Lower shell of a two-wheeled drawing robot for children; 20,000 a year; falls of 850 mm, leaning. Datum: floor under the marker; x left, y rear, z up.
- Outline 120 x 120, R21; waist 80 wide, 54 long. Upper shell sits at z 42.5; its screw bosses end at (±42, ±48, 46.15).
- Gearmotors 12 x 10 x 32 along x, z 21, fronts at x ±37.5; 2 mm leads leave forward at x ±11. Motor clamps: underside z 26, screws (±30, ±9.6). Wheels 42 x 17.5 from x ±41, hub bosses 7.5 across from ±38.8 to ±51.
- Marker tube: 10 across, from z 10.
- 12 mm balls at y 48 (rigid) and -42 (sprung, 3 up); cup screws at x ±11.5. The sprung ball's plunger is 8 across, its spring 5.
- Cell 18.6 x 68 along x at y 26.5, z 19.7, changed from below; captive cover screws (±22, 9.5 and 43.5). Its harness leaves forward at x -14, with connectors up to 7.9 x 4.5.
- Eyes 16.6 across at x ±13, z 43.2; sensor board 45 wide, front at y -44.8.
- Bumper lugs: x ±27, z 24.5, screws y -53.
- Charging board: underside z 26, screws (32, -42.2) and (32, -18.8); bezel 14.5 x 6.6 at y -36.5, z 28.8.
- Bricks: 4.8 sockets, y ±32.5 and ±40.5, z 38.5.

Nearly everything in the robot is located by this piece, so I mould it whole in ABS: a tub with 2 mm walls and 1 degree of draft. Slides on the left, right and front form the pegs, the sleeves and the wall openings. The eye openings run out into the seam and need none.

The motors lie on the floor in a channel between two ribs. Outside the waist, a gusseted sleeve 11.8 mm across reaches to x 50.5, past the middle of each tread. It clears the hub's boss by 0.2 mm and is there to catch it in a fall or under a leaning child. Whether that relieves the motor's shaft in time has to be tested.

The battery bay is a box open from below, with saddles for the cell. The rear ball bears on a pip; the front one has a well 8.4 mm across for its spring and plunger. Four hollow towers take the shell screws from below. The pegs are 4.9 mm across, 0.1 mm tight in a brick.

The part in CadQuery (millimetres):

```python
"""Base."""

import math
import cadquery as cq

BODY = 120
CORNER_R = 21
WAIST = 80
RECESS_L = 54
LOBE_R = 4
RECESS_R = 3
BASE_Z = 14
SEAM_Z = 42.5
BASE_EDGE_R = 2
WALL = 2
DRAFT = 1
FLOOR_R = 0.5  # inside corner of each hollow
RIB = 1.4  # at the root
RIB_DRAFT = 0.6
LIP = 0.9  # step joint with the upper shell
LIP_H = 1.5
FLOOR_Z = BASE_Z + WALL
PEG_D = 4.9
PEG_L = 2.7
PEG_PITCH = 8
PEG_Y = 36.5
SCREW_D = 2.6
PILOT_D = 2.1
CLEAR_D = 2.9
BOSS_D = 5.5
PILOT_DEPTH = 7.5
DRAW = 0.15  # bosses end this short, so that their screws pull the seam shut and the clamps tight
TOWERS = [(x, y) for x in (-42, 42) for y in (-48, 48)]  # shell screws
TOWER_Z = 46
TOWER_D = 9.8
TOWER_BORE = 6.8
WHEEL_D = 42
WHEEL_W = 17.5
WHEEL_X = 41  # inner face
DISH_DEPTH = 6
HUB_BOSS_D = 7.5
HUB_WALL = 1.5
SLEEVE_D = 11.8
SLEEVE_PLAY = 0.2  # round the hub's boss
SLEEVE_END_PLAY = 0.5
GUSSET_H = 15  # over the axle
AXLE_Z = WHEEL_D / 2
SLEEVE_X = WHEEL_X + WHEEL_W - DISH_DEPTH - HUB_WALL - SLEEVE_END_PLAY  # its end
MOTOR_W = 12
MOTOR_H = 10
MOTOR_X = 37.5  # front of the gearbox
MOTOR_PLAY = 0.1
LEAD_X = 11  # the lead leaves the encoder's board through a slot in the channel
LEAD_SLOT = 1.9  # pinches it
CLAMP_X = 30
CLAMP_Y = 9.6
FORK_X = 14  # on the clamp: holds the cell's harness
CLAMP_Z = AXLE_Z + MOTOR_H / 2
BALL_D = 12
BALLS_Y = (-42, 48)
BALL_PLAY = 0.25
CUP_SCREW_X = 11.5
PIP_D = 3.5  # the rear ball bears on it
PLUNGER_D = 8
PLUNGER_WALL = 1.2
PLUNGER_PLAY = 0.4
SPRING_D = 5  # 0.085 N/mm: 0.13 N on a flat floor, 0.38 N at the stop
SPRING_WIRE = 0.3
SPRING_L = 10
SPRING_Z = BALL_D + PLUNGER_WALL
WELL_Z = SPRING_Z + SPRING_L  # roof of the plunger's well
TUBE_D = 10
TUBE_Z = 10
COLLAR_D = 13
PEN_STOP_D = 6.2
EYE_PITCH = 26
EYE_Z = 43.2
EYE_D = 16.6
EYE_PROUD = 0.5
EYE_NOSE = 2.7
EYE_SHOULDER = 1
TRANSDUCER_L = 12
SONAR_H = 20
SONAR_POST_X = 21.5
SONAR_POST_Z = 38
SONAR_SLOT = 2.4
SONAR_BACKING = 6  # behind the slot: takes a push on the eyes
EYES_X = (-EYE_PITCH / 2, EYE_PITCH / 2)
EYE_Y = -BODY / 2 - EYE_PROUD + EYE_NOSE  # shoulder of the rim
SONAR_Y = EYE_Y + EYE_SHOULDER + TRANSDUCER_L  # front of the sensor's board
BUMPER_H = 16
BUMPER_T = 4
BUMPER_Z = 24.5
BUMPER_WALL = 1.6
BUMPER_SCREW_X = 27
BUMPER_SCREW_Y = -53
LUG_W = 7  # two lugs reach through the front wall
BOARD_T = 1.6
USB_H = 3.26
USB_Y = -36.5
USB_Z = 28.8
BEZEL_W = 14.5
BEZEL_H = 6.6
BEZEL_T = 1.5
BEZEL_X = 60.6  # its face
PORT_NECK = 11  # port board
PORT_T = 1.2
PORT_SCREWS = [(32, -42.2), (32, -18.8)]
PORT_TOP = USB_Z - USB_H / 2
PORT_Z = PORT_TOP - PORT_T
CELL_D = 18.6
CELL_L = 68
CELL_Z = 19.7
BAY_Y = 26.5
BAY_L = 74.6
BAY_W = 20
BAY_Z = 9
BAY_ROOF = 35.6
SADDLE_X = 22
SADDLE_GAP = 4  # the cell's lead runs between the halves of a saddle
CELL_PLAY = 0.75  # at each end
COVER_SCREWS = [(x * SADDLE_X, BAY_Y + y * 17) for x in (-1, 1) for y in (-1, 1)]
COVER_SEAT = 8.3  # of the screws' heads, which lie sunk in the cover
NECK_L = 8  # plain neck of the captive screw, which can fall back 6.8 in the cover and is out of its pilot after 6
RELIEF_D = 3.1  # plain bore in the cover and in the base, in which the loosened thread spins free
COVER_PILOT_Z = COVER_SEAT + NECK_L  # the pilot begins here, above that bore
NOTCH_X = -FORK_X
NOTCH_W = 9  # the harness's plug passes through
NOTCH_Z = 31
FRONT = "XZ"  # heights on it count toward -y
SIDES = "YZ", cq.Plane((0, 0, 0), (0, -1, 0), (-1, 0, 0))  # heights on them count outward


def lean(height, draft=DRAFT):
    """How far a drafted wall leans over a height."""
    return height * math.tan(math.radians(draft))


def plan(inset, z):
    """The H outline at the seam, or one that lies inset from it, drawn at height z."""
    a, w, y = BODY / 2 - inset, WAIST / 2 - inset, RECESS_L / 2 + inset
    corner_r, recess_r, lobe_r = CORNER_R - inset, RECESS_R + inset, max(LOBE_R - inset, 0.6)
    corners = [
        (a, y, lobe_r), (a, a, corner_r), (-a, a, corner_r), (-a, y, lobe_r),
        (-w, y, recess_r), (-w, -y, recess_r),
        (-a, -y, lobe_r), (-a, -a, corner_r), (a, -a, corner_r), (a, -y, lobe_r),
        (w, -y, recess_r), (w, y, recess_r),
    ]
    points = [cq.Vector(px, py, 0) for px, py, r in corners]
    outline = cq.Workplane("XY", origin=(0, 0, z))
    for i, corner in enumerate(points):
        r = corners[i][2]
        back = (points[i - 1] - corner).normalized() * r
        ahead = (points[(i + 1) % len(points)] - corner).normalized() * r
        start, end = corner + back, corner + ahead
        middle = corner + (back + ahead) * (1 - math.sqrt(0.5))
        outline = outline.lineTo(start.x, start.y) if i else outline.moveTo(start.x, start.y)
        outline = outline.threePointArc((middle.x, middle.y), (end.x, end.y))
    return outline.close()


def tub(inset, end):
    """The H outline, drafted from the seam down to a height."""
    top, bottom = plan(inset, SEAM_Z), plan(inset + lean(SEAM_Z - end), end)
    return cq.Workplane(obj=cq.Solid.makeLoft([top.val(), bottom.val()], True))


def discs(d, at, start, end, draft=0, on="XY"):
    """Discs extruded from one height over a plane to another; with draft they narrow on the way."""
    return cq.Workplane(on).workplane(offset=start).pushPoints(at).circle(d / 2).extrude(end - start, taper=draft)


def pads(w, h, r, at, start, end, draft=0, on="XY"):
    """The same with rectangles, whose corners may be rounded."""
    outline = cq.Workplane(on).workplane(offset=start).pushPoints(at).rect(w - 2 * r, h - 2 * r)
    if r:
        outline = outline.offset2D(r)
    return outline.extrude(end - start, taper=draft)


def pilots(places, start, end):
    """Pilot holes for the screws, each with a lead-in."""
    lead_in = discs(SCREW_D + 0.1, places, start, start + math.copysign(0.4, end - start), 45)
    return discs(PILOT_D, places, start, end, RIB_DRAFT).union(lead_in)


def pegs(z, side):
    """One row of brick pegs on the two lobes of a side."""
    row = [(end * PEG_Y + step * PEG_PITCH / 2, z) for end in (-1, 1) for step in (-1, 1)]
    studs = discs(PEG_D, row, BODY / 2 - WALL / 2, BODY / 2 + PEG_L, on=side)
    return studs.edges("%CIRCLE").filter(lambda e: abs(e.Center().x) > BODY / 2).fillet(1.1)


CENTRE = [(0, 0)]
EYES = [(x, EYE_Z) for x in EYES_X]
BUMPER_SCREWS = [(x, BUMPER_SCREW_Y) for x in (-BUMPER_SCREW_X, BUMPER_SCREW_X)]
LUG_SLOTS = [(x, BUMPER_Z) for x, y in BUMPER_SCREWS]
BUMPER_Y = -BODY / 2 + lean(SEAM_Z - BUMPER_Z - BUMPER_H / 2)
LUG_REACH = BUMPER_SCREW_Y - BUMPER_Y  # from the bumper's back to the screw
LUG_T = RIB - 2 * lean(LUG_REACH + BUMPER_T - BUMPER_WALL, RIB_DRAFT)  # at the screw
CLAMP_SCREWS = [(x, y) for x in (CLAMP_X, -CLAMP_X) for y in (-CLAMP_Y, CLAMP_Y)]
CUP_SCREWS = [(x, y) for y in BALLS_Y for x in (-CUP_SCREW_X, CUP_SCREW_X)]
FRONT_BALL, REAR_BALL = ([(0, y)] for y in BALLS_Y)
AXLE = [(0, AXLE_Z)]
BAY = [(0, BAY_Y)]
PORT = [(USB_Y, USB_Z)]
PORT_OPENING = (PORT_NECK + 0.5, 2 * (USB_Z - PORT_Z + 0.15), 0.3)
PORT_WALL_X = BODY / 2 - WALL - 0.8  # just inside the wall


def lead_notch():
    """The way out of the bay for the cell's harness, at the corner of roof and front wall."""
    return pads(NOTCH_W + 1, 7, 1, [(NOTCH_X, BAY_Y - BAY_W / 2 - 1)], BAY_ROOF + WALL + 1, NOTCH_Z, 5)


def sleeve_bore(side):
    """The room for a hub's boss, through the sleeve and the wall."""
    return discs(HUB_BOSS_D + 2 * SLEEVE_PLAY, AXLE, SLEEVE_X, MOTOR_X - 0.3, RIB_DRAFT, side)


def sleeve(side):
    """The tube on the waist that a hub's boss turns in, with a gusset over it."""
    root = WAIST / 2 - WALL / 2 - 0.5
    return (
        pads(RIB, GUSSET_H, 0, [(0, AXLE_Z + GUSSET_H / 2)], root, SLEEVE_X, RIB_DRAFT, side)
        .intersect(discs(2 * GUSSET_H + 2, AXLE, root, SLEEVE_X, 45, side))
        .union(discs(SLEEVE_D, AXLE, root, SLEEVE_X, RIB_DRAFT, side))
    )


# tub, with the lip that locates the upper shell
base = (
    tub(0, BASE_Z).faces("<Z").edges().fillet(BASE_EDGE_R)
    .union(plan(WALL - LIP, SEAM_Z).extrude(LIP_H))
    .cut(plan(WALL, SEAM_Z).extrude(LIP_H))
    .cut(tub(WALL, FLOOR_Z).faces("<Z").edges().fillet(FLOOR_R))
)
for side in SIDES:
    base = base.union(pegs(SEAM_Z - PEG_PITCH / 2, side))
base = (
    base
    .cut(discs(EYE_D + 0.2, EYES, BODY / 2 + 1, BODY / 2 - WALL - 1, on=FRONT))
    .cut(pads(EYE_D + 0.2, 3 * WALL, 0, [(x, -BODY / 2) for x in EYES_X], SEAM_Z, SEAM_Z + LIP_H))
)

# towers for the shell screws
base = (
    base
    .union(discs(TOWER_D, TOWERS, FLOOR_Z, TOWER_Z, DRAFT))
    .cut(discs(TOWER_BORE, TOWERS, BASE_Z, TOWER_Z - WALL, DRAFT))
    .cut(discs(CLEAR_D, TOWERS, TOWER_Z - WALL, TOWER_Z))
)

# battery bay, open from below
bay = (BAY_L + 2 * WALL, BAY_W + 2 * WALL, 1 + WALL, BAY)
half = (BAY_W + 1 - SADDLE_GAP) / 2
saddles = [(x * SADDLE_X, BAY_Y + y * (SADDLE_GAP + half) / 2) for x in (-1, 1) for y in (-1, 1)]
stops = [(x * (CELL_L / 2 + CELL_PLAY + 1.5), BAY_Y) for x in (-1, 1)]
base = (
    base
    .union(pads(*bay, BASE_Z, BAY_ROOF + WALL, DRAFT))
    .union(pads(*bay, BASE_Z, BAY_Z, DRAFT))
    .cut(pads(BAY_L, BAY_W, 1.5, BAY, BAY_Z, BAY_ROOF, DRAFT).faces(">Z").edges().fillet(FLOOR_R))
    .union(pads(RIB, half, 0, saddles, BAY_ROOF, CELL_Z + 5, RIB_DRAFT))
    .cut(discs(CELL_D, [(BAY_Y, CELL_Z)], -CELL_L / 2, CELL_L / 2, on="YZ"))
    .union(pads(3, RIB, 0, stops, BAY_ROOF, BASE_Z + 1, RIB_DRAFT))
    .cut(lead_notch())
)

# collar for the pen tube, with the shoulder that stops the marker
base = (
    base
    .union(discs(COLLAR_D, CENTRE, BASE_Z, TUBE_Z - WALL, DRAFT))
    .cut(discs(TUBE_D + 0.25, CENTRE, FLOOR_Z, TUBE_Z, RIB_DRAFT))
    .cut(discs(TUBE_D + 1, CENTRE, FLOOR_Z, FLOOR_Z - 0.5, 45))
    .cut(discs(PEN_STOP_D, CENTRE, TUBE_Z, TUBE_Z - WALL))
)

# motor channel from wall to wall with a slot for each lead, clamp bosses, sleeves for the hubs
cheek = (MOTOR_W + MOTOR_PLAY + RIB) / 2
base = (
    base
    .union(pads(WAIST - WALL - 1, RIB, 0, [(0, -cheek), (0, cheek)], FLOOR_Z, CLAMP_Z - DRAW, RIB_DRAFT))
    .cut(pads(LEAD_SLOT + 0.1, 2 * RIB, 0, [(-LEAD_X, -cheek), (LEAD_X, -cheek)], CLAMP_Z, FLOOR_Z + 0.5, RIB_DRAFT))
    .union(discs(BOSS_D + 0.2, CLAMP_SCREWS, FLOOR_Z, CLAMP_Z - DRAW, RIB_DRAFT))
    .cut(pilots(CLAMP_SCREWS, CLAMP_Z - DRAW, FLOOR_Z + 1))
    .cut(pads(2 * MOTOR_X, MOTOR_W + MOTOR_PLAY, 0, CENTRE, FLOOR_Z, FLOOR_Z + FLOOR_R))  # square corners for the gearboxes
)
for side in SIDES:
    base = (
        base
        .union(sleeve(side))
        .cut(sleeve_bore(side))
        .cut(discs(HUB_BOSS_D + 2 * SLEEVE_PLAY + 0.8, AXLE, SLEEVE_X, SLEEVE_X - 0.6, 45, side))
    )

# rings and bosses for the ball cups, a pip for the rear ball, a well for the front ball's plunger and spring
base = (
    base
    .union(discs(BALL_D + 2 * BALL_PLAY - 0.2, FRONT_BALL + REAR_BALL, BASE_Z, BASE_Z - LIP_H, DRAFT))
    .cut(discs(BALL_D - 1.6, FRONT_BALL + REAR_BALL, BASE_Z - LIP_H, BASE_Z, DRAFT))
    .union(discs(BOSS_D, CUP_SCREWS, FLOOR_Z, BASE_Z + PILOT_DEPTH + 1.5, DRAFT))
    .cut(pilots(CUP_SCREWS, BASE_Z, BASE_Z + PILOT_DEPTH))
    .union(discs(PIP_D, REAR_BALL, BASE_Z, BALL_D, DRAFT))
    .union(discs(PLUNGER_D + PLUNGER_PLAY + 2 * RIB + 0.4, FRONT_BALL, FLOOR_Z, WELL_Z + WALL, RIB_DRAFT))
    .cut(discs(PLUNGER_D + PLUNGER_PLAY, FRONT_BALL, BASE_Z, WELL_Z, RIB_DRAFT))
    .cut(discs(PLUNGER_D + PLUNGER_PLAY + 0.8, FRONT_BALL, BASE_Z, BASE_Z + 0.6, 45))
    .union(discs(SPRING_D - 2 * SPRING_WIRE - 0.3, FRONT_BALL, WELL_Z, WELL_Z - 1.2, 20))  # centres the spring
)

# bosses for the battery cover
base = (
    base
    .union(discs(BOSS_D + 0.2, COVER_SCREWS, FLOOR_Z, COVER_PILOT_Z + PILOT_DEPTH + 1.2, RIB_DRAFT))
    .cut(discs(RELIEF_D, COVER_SCREWS, BASE_Z, COVER_PILOT_Z, DRAFT))
    .cut(pilots(COVER_SCREWS, COVER_PILOT_Z, COVER_PILOT_Z + PILOT_DEPTH - 0.3))
)

# slots and bosses for the bumper's lugs, slotted posts for the sensor, each with a rib to the wall
wall_y = -BODY / 2 + WALL - 0.5
seat, slot_y, slot_z = BUMPER_Z - LUG_T / 2, SONAR_Y + BOARD_T / 2, EYE_Z - SONAR_H / 2 - 0.3
for x, end, top in ((BUMPER_SCREW_X, BUMPER_SCREW_Y, seat - 1.5), (SONAR_POST_X, SONAR_Y, slot_z - 1)):
    ribs = [(side * x, (end + wall_y) / 2) for side in (-1, 1)]
    base = base.union(pads(RIB, end - wall_y, 0, ribs, FLOOR_Z, top, RIB_DRAFT))
sides = -SONAR_POST_X, SONAR_POST_X
posts = [(x, slot_y + (SONAR_BACKING - WALL) / 2) for x in sides]
base = (
    base
    .union(discs(BOSS_D + 0.2, BUMPER_SCREWS, FLOOR_Z, seat, RIB_DRAFT))
    .cut(pilots(BUMPER_SCREWS, seat, FLOOR_Z))
    .cut(pads(LUG_W + 0.4, RIB + 0.4, 0, LUG_SLOTS, BODY / 2, BODY / 2 - WALL - 0.6, on=FRONT))
    .union(pads(WALL + 0.2, WALL + SONAR_SLOT + SONAR_BACKING, 0, posts, FLOOR_Z, SONAR_POST_Z, RIB_DRAFT))
    .cut(pads(2 * WALL, SONAR_SLOT, 0, [(x, slot_y) for x in sides], SONAR_POST_Z, slot_z, RIB_DRAFT))
)

# charging port: posts and a rest for its board, recess for the bezel
base = (
    base
    .union(discs(BOSS_D + 0.2, PORT_SCREWS, FLOOR_Z, PORT_Z, RIB_DRAFT))
    .cut(pilots(PORT_SCREWS, PORT_Z, FLOOR_Z + 1))
    .union(pads(6, RIB, 0, [(PORT_WALL_X - 1.8, USB_Y)], FLOOR_Z, PORT_Z, RIB_DRAFT))
    .cut(pads(BEZEL_W + 0.2, BEZEL_H + 0.2, 1.1, PORT, BODY / 2 + 1, BEZEL_X - BEZEL_T, on="YZ"))
    .cut(pads(*PORT_OPENING, PORT, BEZEL_X - BEZEL_T, PORT_WALL_X, on="YZ"))
)

result = base
```
